The stator core of our 130 mm servo motor is a stack of sheets, 38 mm high. Design the sheet; we need enough for 20,000 stacks a year, and each stack must reach the winding machine as one piece.

The rotor is 68 mm across its magnets and 68.4 mm over their glass banding, with ten poles, and turns at up to 2750 rpm. The air gap from magnet to tooth is 0.8 mm, with a field of up to about 0.9 T. There are twelve coils, one round each tooth, of 54 turns of 0.95 mm wire. The needle that winds them needs a lane of 2.8 mm between neighbouring coils.

Outside sits an aluminium housing with a bore of 120.00 mm. It has to hold the stack against 14.3 N m at 110 °C. A 3 mm pin in the housing points at the axis, its tip at radius 59, and sets the stack's angle. Insulators at both ends have three 1.4 mm pegs at radius 53.2, at 60, 180 and 300 degrees from the pin. They shrink a little differently from batch to batch.

Five pole pairs at 2750 rpm make 229 Hz, low enough for 0.5 mm M400-50A. A stack takes 76 sheets, or 1.5 million a year, so they are stamped from strip.

The bore is 69.6 mm, which gives each tooth 18.2 mm of circumference. At 0.9 T, a tooth 10.5 mm wide carries 0.9 x 18.2 / 10.5 = 1.6 T. The yoke takes half a tooth's flux and is at least 6.8 mm wide behind the slots, against 5.25 needed. The slot mouths are 3.2 mm, 0.4 more than the needle's lane.

The outside is 120.18 mm, for a shrink fit. At 110 °C, 0.06 mm of it remains. A notch 3.1 mm wide takes the pin.

Six half-sheared pegs, 1.5 mm across and 0.25 mm high, lock each sheet into the next. They sit in the yoke behind every second tooth. With pegs on every sheet, each stack would also lock into the next one in the die. So one sheet in 76, the last on the side to which the pegs point, has six 1.5 mm holes right through in place of its pegs; the program builds it as last_sheet, and the common sheet as result. No peg then stands out under an insulator. The insulator's pegs get radial slots, 1.6 by 2.0 mm, which centre it however it has shrunk.

CAD program (FreeCAD, mm):

```python
"""Large stator lamination."""

import FreeCAD as App
import Part
from FreeCAD import Vector
from math import cos, radians, sin, tan

side = 130  # flange square
stator = 120
shrink = 0.18  # interference of the stator in its housing
rotor = 68
gap = 0.8
tooth = 10.5
lane = 2.8  # between two coils, for the winding needle
shoe = 37.5  # from the axis to the back of the tooth's shoe
yoke = 51.5  # from the axis to the slot's bottom

bore = rotor / 2 + gap
shrunk = stator + shrink  # the stator, before the hot housing goes over it
mouth = lane + 0.4  # of a slot
pin_len = 6
pin_tip = side / 2 - pin_len

STATOR_PIN = 3
INTERLOCK = (1.5, 0.25)
TAB_PLAY = 0.1
SLOTS = 12
SHEET = 0.5
PEG_SLOT = (1.6, 0.4)  # in the stator's yoke: width, and length between centres
TOOTH_ANGLE = 360 / SLOTS

ORIGIN = Vector(0, 0, 0)
AXIS = Vector(0, 0, 1)


def slope(angle, height):
    return tan(radians(angle)) * height


def polar(r, angle):
    return r * cos(radians(angle)), r * sin(radians(angle))


def turn(points, angle):
    c, s = polar(1, angle)
    return [(x * c - y * s, x * s + y * c) for x, y in points]


def slot_points():
    """The slot beside the tooth that stands along +y, from its mouth round to its mouth."""
    w, half = tooth / 2, TOOTH_ANGLE / 2
    flank = turn([(mouth / 2, bore - 1), (mouth / 2, shoe - 0.5)], half)
    flank += [(-w, shoe + 0.2), (-w, yoke)]
    across = turn([(-x, y) for x, y in flank], TOOTH_ANGLE)
    return flank + [(-slope(half, yoke), yoke)] + across[::-1]


def winding_slot():
    points = [Vector(x, y, 0) for x, y in slot_points()]
    return Part.Face(Part.makePolygon(points + points[:1])).extrude(AXIS * SHEET)


def notched_disc(r, width, floor):
    # the cylinder's seam lies in the notch
    disc = Part.makeCylinder(r, SHEET).rotated(ORIGIN, AXIS, 90)
    notch = Part.makeBox(width, r + 1 - floor, SHEET, Vector(-width / 2, floor, 0))
    floor_corners = [e for e in notch.Edges
                     if e.BoundBox.ZLength > SHEET / 2 and abs(e.CenterOfMass.y - floor) < 1e-4]
    return disc.cut(notch.makeFillet(SHEET / 2, floor_corners))


def peg_slot():
    """It lies along the radius, and centres the insulator however it has shrunk."""
    w = PEG_SLOT[0] / 2
    inner = yoke + 1.7 - PEG_SLOT[1] / 2
    outer = yoke + 1.7 + PEG_SLOT[1] / 2
    wire = Part.Wire([
        Part.LineSegment(Vector(inner, -w, 0), Vector(outer, -w, 0)).toShape(),
        Part.Arc(Vector(outer, -w, 0), Vector(outer + w, 0, 0), Vector(outer, w, 0)).toShape(),
        Part.LineSegment(Vector(outer, w, 0), Vector(inner, w, 0)).toShape(),
        Part.Arc(Vector(inner, w, 0), Vector(inner - w, 0, 0), Vector(inner, -w, 0)).toShape(),
    ])
    return Part.Face(wire).extrude(AXIS * SHEET)


def on_yoke(numbers):
    """Places behind these teeth."""
    return [polar(yoke + 1.7, 90 + TOOTH_ANGLE * k) for k in numbers]


def lamination(blank, locks):
    """A sheet with a peg above and a pit below at each lock."""
    d, h = INTERLOCK
    pits = [Part.makeCylinder(d / 2, h, Vector(x, y, 0)) for x, y in locks]
    pegs = [Part.makeCylinder(d / 2, h, Vector(x, y, SHEET)) for x, y in locks]
    return blank.cut(pits).multiFuse(pegs).removeSplitter()


def stator_lamination():
    blank = notched_disc(shrunk / 2, STATOR_PIN + TAB_PLAY, pin_tip - 2 * TAB_PLAY)
    # the bore's seam lies in the mouth of a slot
    blank = blank.cut(Part.makeCylinder(bore, SHEET).rotated(ORIGIN, AXIS, TOOTH_ANGLE / 2))
    slot = winding_slot()
    cuts = [slot.rotated(ORIGIN, AXIS, TOOTH_ANGLE * k) for k in range(SLOTS)]
    slot = peg_slot()
    cuts += [slot.rotated(ORIGIN, AXIS, 90 + TOOTH_ANGLE * k) for k in range(2, SLOTS, 4)]
    return lamination(blank.cut(cuts), on_yoke(range(1, SLOTS, 2)))


result = stator_lamination()
Part.show(result)
```
